When a floor robot's water tank is lowered into place, this fitting has to push open the slit valve in its floor and lead the water, at most 4 ml/min, to a pump. Heights count from the top of the robot's floor pan, on the valve's axis: the pan is 2.5 mm thick with a 4.1 mm hole, the valve's flange, 11 mm across, has its underside at 4.5 mm, the tank's underside is at 5.5 mm, and the valve's slit ends at 7.7 mm. A silicone hose of 2 mm bore and 4 mm outside leaves to the rear between pan and tank, and 100,000 fittings are needed a year.

Height is what is short: the hose has 5.5 mm between pan and tank. I set the hose nozzle's axis at 2.3 mm. The nozzle is 3.4 mm thick at the root and ends at 4.0 mm, just under the valve's flange. It is 11 mm long, so that the hose, which swells as it is pushed on, begins beyond the flange.

The upright stem is 4 mm in diameter and tapers to 3 mm at its tip, to enter the slit without cutting it. It ends at 8.1 mm, 0.4 mm past the valve, so the slit is held fully open. A 4 mm foot drops into the pan's hole and a 5.2 mm shoulder sits on the pan, ready to be bonded.

It is moulded in ABS. An upright core pin forms the 2 mm hole, and a pin on a slide forms the nozzle's bore, about 1 mm at its narrowest. At 4 ml/min the water moves there at only 0.08 m/s.

The part in OpenSCAD (millimetres):

```openscad
// Water spigot. It opens the tank's valve, and leads to the pump's hose.
// z = 0 is the ground under the robot, 12.5 mm below the top of the floor pan.

$fn = 96;

DRAFT = 0.6;
FLOOR = 10;
BASE = 12.5;
SPIGOT_TOP = 20.6;
HOSE_Z = 14.8;
SPIGOT_L = 11;
eps = 0.01;

module along_y() {
    translate([0, 0, HOSE_Z]) rotate([-90, 0, 0]) children();
}

module spigot_bore() {
    along_y()
        cylinder(h = SPIGOT_L + eps,
                 r1 = 1.25 / 2 - SPIGOT_L * tan(DRAFT),
                 r2 = 1.25 / 2 + eps * tan(DRAFT));
}

difference() {
    union() {
        rotate_extrude()
            polygon([
                [0, FLOOR], [2, FLOOR], [2, BASE], [2.6, BASE],
                [2.6, HOSE_Z], [2.55, HOSE_Z + 1.7], [2, HOSE_Z + 1.7],
                [1.9, SPIGOT_TOP - 1], [1.5, SPIGOT_TOP], [0, SPIGOT_TOP]
            ]);
        along_y()  // for hose 2 x 4
            cylinder(h = SPIGOT_L, r1 = 3.4 / 2, r2 = 3.4 / 2 - SPIGOT_L * tan(0.7));
    }
    translate([0, 0, HOSE_Z - 1])
        cylinder(h = SPIGOT_TOP - HOSE_Z + 1 + eps, d = 2);
    spigot_bore();
}
```
